Design the side wall of a tracked robot's sealed, welded hull. It carries one side's running gear; we need 20 a year. Positions are (y,z) in mm, front toward -y, ground at z 0.

- M10 wheel studs: (0,41), (±116,41), (±232,41), (0,221.8)
- Drive housing: 42 pilot, four M4 on 56 at 45°, (-324,200)
- Motor shaft, its key's corners at radius 9.8: slides from y -181.3 to -172.3 at z 133
- Motor mount, M5: (-210.3,115), (-216.3,138), (-133.3,166)
- Jack, M5: (-268,121), (-268,139)
- Idler fork, M5: (275,186), (275,214), (318,186), (318,214)
- Battery tunnel: 119 × 91 inside, (71,146.5)
- Battery socket: 16, flat 7 toward +y, (190,133)
- M12 glands: (-75,178), (-22,190)
- 16 stay, with a 10 spigot into the wall: (-243,114)
- 5 mm web tabs: 40 long at (±180,98.5), (±156,216); 50 at (±175,173), falling outward 23°; 30 upright at (0,138)
- Lid, z 243: M3 at y ±60, ±180; 3 mm dowel at y 240
- End skins: y ±362 from z 182 to 231, then in to y ±305 at the lid and to the floor's ends, y ±276 at z 70

One wheel may take 392 N.

The wall has to seal, weld and hold many threads, so it is one flat plate of 5052-H32, laser-cut, 6 mm thick. That gives the M5 screws 7.5 turns of thread and leaves 1.5 mm on each side of the M3 holes in the top edge. Threads and the dowel's seat are cut after welding, when the plate has stopped moving. The M4 and M5 holes run right through, so their screws are set in thread-locker, which also seals them. The upper wheel stud's clearance hole opens into the hull too; a bonded seal under its nut closes it.

The lower edge is scalloped. A lobe reaches down to z 26 round each road-wheel stud, which leaves about 10 mm of metal under its 10.3 mm hole. Between the lobes the edge rises to z 48, to give stones more room.

The motor's opening is 30 mm, centred on the shaft's travel. The key reaches 14.3 mm from that centre, so 0.7 mm stays free. Web slots have 0.25 mm of play, enough to assemble and still locate for welding. The socket's hole is a D, so the socket can't turn.

Nothing depends on which face is outside, so one drawing serves both sides.

The model, in FreeCAD:

```python
"""Hull side, drawn flat: the brief's y runs along X, its z along Y, and the thickness along Z."""

import math
import FreeCAD as App
import Part
from FreeCAD import Vector

ENDS = (-1, 1)  # front, rear
THREAD_PITCH = {3: 0.5, 4: 0.7, 5: 0.8, 6: 1.0, 8: 1.25, 10: 1.5, 12: 1.5}
EDGE_TAP = 8.5
DOWEL_TIGHT = 0.02
DOWEL_SEAT = 8
PANEL_PLAY = 0.2  # of a hole round a bush, barrel or hub
BAND_T = 7
TREAD_H = 7
AXLE_Z, DRIVE_Y, IDLER_Y = 200, -324, 336
BIG_R = 48.8  # drive wheel and idler
WHEEL_R = 27
ROAD_STEP = 116
ROAD_Z = WHEEL_R + BAND_T + TREAD_H
ROLLERS = [(k * ROAD_STEP, ROAD_Z) for k in range(-2, 3)] + [(0, AXLE_Z + BIG_R - WHEEL_R)]  # five road wheels and the carrier roller
AXLE_STUD = 10
WALL_T = 6
SKIN_T = 3
WEB_T = 5
DECK_Y, DECK_Z = 305, 243
NOSE_Y, NOSE_TOP, NOSE_FOOT = 362, 231, 182
EDGE_PITCH = 120
EDGE_DOWEL_Y = 240
EDGE_DOWEL_D = 3
EDGE_SCREW_Y = [(k - 1.5) * EDGE_PITCH for k in range(4)]
TUNNEL_Y, TUNNEL_Z, TUNNEL_L, TUNNEL_H = 71, 146.5, 119, 91
GLANDS = {"motor": (-75, 178), "encoder": (-22, 190)}
PACK_SOCKET, PACK_THREAD, PACK_FLAT = (190, 133), 16, 7  # a D-hole clocks the keyed socket, so that its angled plug points at the pack
LOBE_Z, LOBE_FLAT, ARCH_Z, ARCH_FOOT = 26, 12, 48, 36
TAB_PLAY = 0.25
SHELF_TOP = TUNNEL_Z - TUNNEL_H / 2
GUIDE_Y, GUIDE_Z = 156, 218.5
WEBS = {"shelf": (430, [(-180, 40), (-90, 80), (90, 80), (180, 40)], [(-180, 40), (180, 40)]),
        "diagonal": (165, [(0, 153)], [(0, 50)]), "top": (116, [(0, 76)], [(0, 40)]), "centre": (74, [(0, 44)], [(0, 30)])}
WEB_PLACES = {"shelf": [(0, SHELF_TOP - WEB_T / 2, 0)], "diagonal": [(end * 175, 173, -end * 23) for end in ENDS],
              "top": [(end * GUIDE_Y, GUIDE_Z - WEB_T / 2, 0) for end in ENDS], "centre": [(0, SHELF_TOP + WEBS["centre"][0] / 2, 90)]}
STAY = (-243, 114)
STAY_SPIGOT = 10
FORK_SCREWS = [(y, z) for y in (-61, -39.5, -18) for z in (-14, 14)]
INNER_FORK_SCREWS = FORK_SCREWS[:2] + FORK_SCREWS[-2:]
CARTRIDGE_PILOT = 42
CARTRIDGE_PCD = 56
CHAIN_CENTRES = 159.5
MOTOR_Z = 133
CHAIN_SLOPE = math.asin((MOTOR_Z - AXLE_Z) / CHAIN_CENTRES)
MOTOR_Y = DRIVE_Y + CHAIN_CENTRES * math.cos(CHAIN_SLOPE)
MOTOR_PORT = 30
MOUNT_TRAVEL = (-2, 7)
MOUNT_SCREWS = [(-31, -18), (-37, 5), (46, 33)]  # each in line with a window in the outer plate, which stands beyond the wheels, inside the track's loop, and holds the axles' other ends
MOUNT_MID = sum(MOUNT_TRAVEL) / 2
BLOCK = (-268, 130)
BLOCK_SCREWS = [(0, -9), (0, 9)]


def circle_of(pcd, count=4, start=45):
    """Points on a bolt circle."""
    return [(pcd / 2 * math.cos(math.radians(start + k * 360 / count)), pcd / 2 * math.sin(math.radians(start + k * 360 / count))) for k in range(count)]


def about(centre, points):
    return [(centre[0] + a, centre[1] + b) for a, b in points]


CARTRIDGE_SCREWS = about((DRIVE_Y, AXLE_Z), circle_of(CARTRIDGE_PCD))
HULL_M5 = {"fork": about((IDLER_Y, AXLE_Z), INNER_FORK_SCREWS), "mount": about((MOTOR_Y, MOTOR_Z), MOUNT_SCREWS), "block": about(BLOCK, BLOCK_SCREWS)}
HULL_TAPS = [point for points in HULL_M5.values() for point in points]


def rounded(points, radius):
    """A plate with rounded corners, as thick as the wall."""
    corners = [Vector(x, y, 0) for x, y in points]
    arcs = []
    for k, corner in enumerate(corners):
        back = (corners[k - 1] - corner).normalize()
        on = (corners[(k + 1) % len(corners)] - corner).normalize()
        half = back.getAngle(on) / 2
        reach = radius / math.tan(half)
        middle = (back + on).normalize() * (radius / math.sin(half) - radius)
        arcs.append((corner + back * reach, corner + middle, corner + on * reach))
    edges = []
    for k, arc in enumerate(arcs):
        edges.append(Part.LineSegment(arcs[k - 1][2], arc[0]).toShape())
        edges.append(Part.Arc(*arc).toShape())
    return Part.Face(Part.Wire(edges)).extrude(Vector(0, 0, WALL_T))


def holes(points, d):
    """Round holes through the wall."""
    return [Part.makeCylinder(d / 2, WALL_T, Vector(x, y, 0)) for x, y in points]


def flatted(centre, d, flat):
    """A round hole with a flat so far along +X."""
    x, y = centre
    block = Part.makeBox(2 * d, 2 * d, WALL_T, Vector(x + flat - 2 * d, y - d, 0))
    return Part.makeCylinder(d / 2, WALL_T, Vector(x, y, 0)).common(block)


def blind_thread(points, out, size, depth):
    """Tapped holes, drilled three pitches deeper; out looks out of the face."""
    core, drilled = size - THREAD_PITCH[size], depth + 3 * THREAD_PITCH[size]
    tools = []
    for point in points:
        tools.append(Part.makeCylinder(size / 2, depth, point, -out))
        tools.append(Part.makeCylinder(core / 2, drilled, point, -out))
        tools.append(Part.makeCone(core / 2, 0, 0.3 * core, point - out * drilled, -out))
    return tools


def dowel_seat(points, out, d):
    """Blind reamed holes for pressed dowels; out looks out of the face."""
    tools = []
    for point in points:
        tools.append(Part.makeCylinder((d - DOWEL_TIGHT) / 2, DOWEL_SEAT, point, -out))
        tools.append(Part.makeCone(d / 2 - 0.1, 0, 0.3 * (d - 0.2), point - out * DOWEL_SEAT, -out))
    return tools


def tab_slots(which, play):
    """Slots for the webs' tabs: 1 in the outer plate, 2 in the hull."""
    slots = []
    for name, places in WEB_PLACES.items():
        for y, z, slope in places:
            for middle, length in WEBS[name][which]:
                slot = Part.makeBox(length + play, WEB_T + play, WALL_T, Vector(middle - (length + play) / 2, -(WEB_T + play) / 2, 0))
                slot.rotate(Vector(0, 0, 0), Vector(0, 0, 1), slope)
                slot.translate(Vector(y, z, 0))
                slots.append(slot)
    return slots


def scallops():
    """A side plate's lower edge, front to rear: a lobe round each road wheel's axle."""
    points = [(y + dy, z) for y, _ in ROLLERS[:-1] for dy, z in ((-ARCH_FOOT, ARCH_Z), (-LOBE_FLAT, LOBE_Z), (LOBE_FLAT, LOBE_Z), (ARCH_FOOT, ARCH_Z))]
    return points[1:-1]


top = [(NOSE_Y, NOSE_FOOT), (NOSE_Y, NOSE_TOP), (DECK_Y, DECK_Z)]
side = rounded(scallops() + top + [(-y, z) for y, z in top[::-1]], 2 * SKIN_T)

tunnel = about((TUNNEL_Y, TUNNEL_Z), [(a * TUNNEL_L / 2, b * TUNNEL_H / 2) for a, b in ((-1, -1), (1, -1), (1, 1), (-1, 1))])
cuts = [rounded(tunnel, SKIN_T)]
cuts += tab_slots(2, TAB_PLAY)
cuts += holes(ROLLERS, AXLE_STUD + 0.3)
cuts += holes([(MOTOR_Y + MOUNT_MID, MOTOR_Z)], MOTOR_PORT)
cuts += holes([(DRIVE_Y, AXLE_Z)], CARTRIDGE_PILOT + 0.2)
cuts += holes(CARTRIDGE_SCREWS, 4)
cuts += holes(HULL_TAPS, 5)
cuts += holes([STAY], STAY_SPIGOT + TAB_PLAY)
cuts += holes(GLANDS.values(), 12)  # M12 x 1.5
cuts.append(flatted(PACK_SOCKET, PACK_THREAD + PANEL_PLAY, PACK_FLAT + PANEL_PLAY / 2))

up = Vector(0, 1, 0)
cuts += blind_thread([Vector(y, DECK_Z, WALL_T / 2) for y in EDGE_SCREW_Y], up, 3, EDGE_TAP)
cuts += dowel_seat([Vector(EDGE_DOWEL_Y, DECK_Z, WALL_T / 2)], up, EDGE_DOWEL_D)

result = side.cut(cuts).removeSplitter()
Part.show(result)
```
